Four batteries of 26.8 kg stand in a buoy that rolls to 60°, and must not slide; 100 buoys are built a year. Measured from the buoy's axis, their centres are at (0, ±175) and (±154, 0) mm; each case is 302 x 170 mm at its foot, long side along x, may be 2 mm larger or smaller, and is steadied by 15 mm sponge pads, 30 mm high, that work at about 11 mm. The tray rests on three steel bearers, is held by M8 rods at (±195, ±175) mm, and must fit a shell of inner radius 452 mm centred 310 mm above its underside.

A plain rectangle round this cross of batteries would foul the shell at its corners. The floor therefore follows the cross, with four ears for the rods' 11 mm holes. Since the outline steps at every corner, each of the eight lips bends up alone, and nothing has to be welded.

Every lip stands 11 mm from its case, the pads' working thickness: inner faces at x = ±316 and ±162, and y = ±271 mm. They are 40 mm high, enough to back a whole pad.

Leaning 60° to one side, all four batteries push 107 x 9.81 x 0.87 = 913 N on one 270 mm lip, at most 22 mm above the middle of the floor's thickness. That is 20 N m on 720 mm³, or 28 MPa in 4 mm sheet. The narrow lips at x = ±162 bear more: leaning 60° along x, each outer battery pushes 26.8 x 9.81 x 0.87 = 229 N on a single 42 mm lip, which is 5 N m on 112 mm³, or 45 MPa. 5052-H32 takes that easily, bends at a 5 mm radius without cracking, and is light.

The model, in build123d:

```python
"""Battery tray."""

from build123d import *

BATTERY = (306, 173, 205)
BATTERY_GAP = 2
BATTERY_INSET = 2
BATTERY_SIDE_INSET = 1.5
TRAY_T = 4
TRAY_BEND = 5
TRAY_LIP = 40
TRAY_ROOM = 11  # from the cases to each lip, which is 9 from the catalogue size; batteries that are all 2 larger leave 8
TRAY_END = BATTERY[0] + BATTERY_GAP / 2 - BATTERY_INSET + TRAY_ROOM  # inner faces of the lips
TRAY_SIDE = 1.5 * BATTERY[1] + BATTERY_GAP - BATTERY_SIDE_INSET + TRAY_ROOM
TRAY_CHEEK = BATTERY[0] / 2 - BATTERY_INSET + TRAY_ROOM
END_PADS, SIDE_PADS = (-52, 52), (-100, 100)
END_LIP_W, SIDE_LIP_W, CHEEK_Y, TRAY_EAR = 150, 270, (208, 250), (215, 195)
TIE_X = 195
TIE_Y = 175
TIE_HOLE = 11
TIES = [(sx * TIE_X, sy * TIE_Y) for sx in (1, -1) for sy in (1, -1)]


def bent_corner(leg, height, thickness, radius):
    """The section of a bend: outer corner at the origin, one leg along -x, the other up."""
    with BuildSketch() as section:
        with BuildLine():
            for inset, bend in ((0, radius + thickness), (thickness, radius)):
                Line((-leg, inset), (-inset - bend, inset))
                RadiusArc((-inset - bend, inset), (-inset, inset + bend), -bend)
                Line((-inset, inset + bend), (-inset, height))
            Line((-leg, 0), (-leg, thickness))
            Line((0, height), (-thickness, height))
        make_face()
    return section.sketch


def lip(at, outward, up, width, height, thickness, radius):
    """A flange bent up from an edge of a sheet; at is the middle of the bend's outer corner."""
    plane = Plane(at, outward, Vector(outward).cross(Vector(up)))
    with BuildPart() as flange:
        extrude(plane * bent_corner(radius + thickness + 1, height, thickness, radius), width / 2, both=True)
    return flange.part


def quartered(points):
    """An outline that is symmetric both ways, from its corners in the first quarter."""
    half = points + [(-x, y) for x, y in reversed(points)]
    return half + [(-x, -y) for x, y in half]


TRAY_LIPS = [*(((s * TRAY_END, 0), (s, 0), END_LIP_W, END_PADS) for s in (1, -1)),
             *(((sx * TRAY_CHEEK, sy * sum(CHEEK_Y) / 2), (sx, 0), CHEEK_Y[1] - CHEEK_Y[0], (0,)) for sx in (1, -1) for sy in (1, -1)),
             *(((0, s * TRAY_SIDE), (0, s), SIDE_LIP_W, SIDE_PADS) for s in (1, -1))]
TRAY_FLOOR = quartered([(TRAY_END - TRAY_BEND, END_LIP_W / 2), (TRAY_END - 20, END_LIP_W / 2), (TRAY_EAR[0], TIE_Y - 20), TRAY_EAR,
                        (TRAY_CHEEK - 12, TRAY_EAR[1]), (TRAY_CHEEK - 12, CHEEK_Y[0]), (TRAY_CHEEK - TRAY_BEND, CHEEK_Y[0]),
                        (TRAY_CHEEK - TRAY_BEND, CHEEK_Y[1]), (SIDE_LIP_W / 2, CHEEK_Y[1]), (SIDE_LIP_W / 2, TRAY_SIDE - TRAY_BEND)])

with BuildPart() as tray:
    with BuildSketch():
        Polygon(*TRAY_FLOOR, align=None)
    extrude(amount=TRAY_T)
    for (x, y), (u, v), width, _ in TRAY_LIPS:
        add(lip((x + u * TRAY_T, y + v * TRAY_T, 0), (u, v, 0), (0, 0, 1), width, TRAY_LIP, TRAY_T, TRAY_BEND))
    with Locations(*TIES):
        Hole(TIE_HOLE / 2)

result = tray.part
```
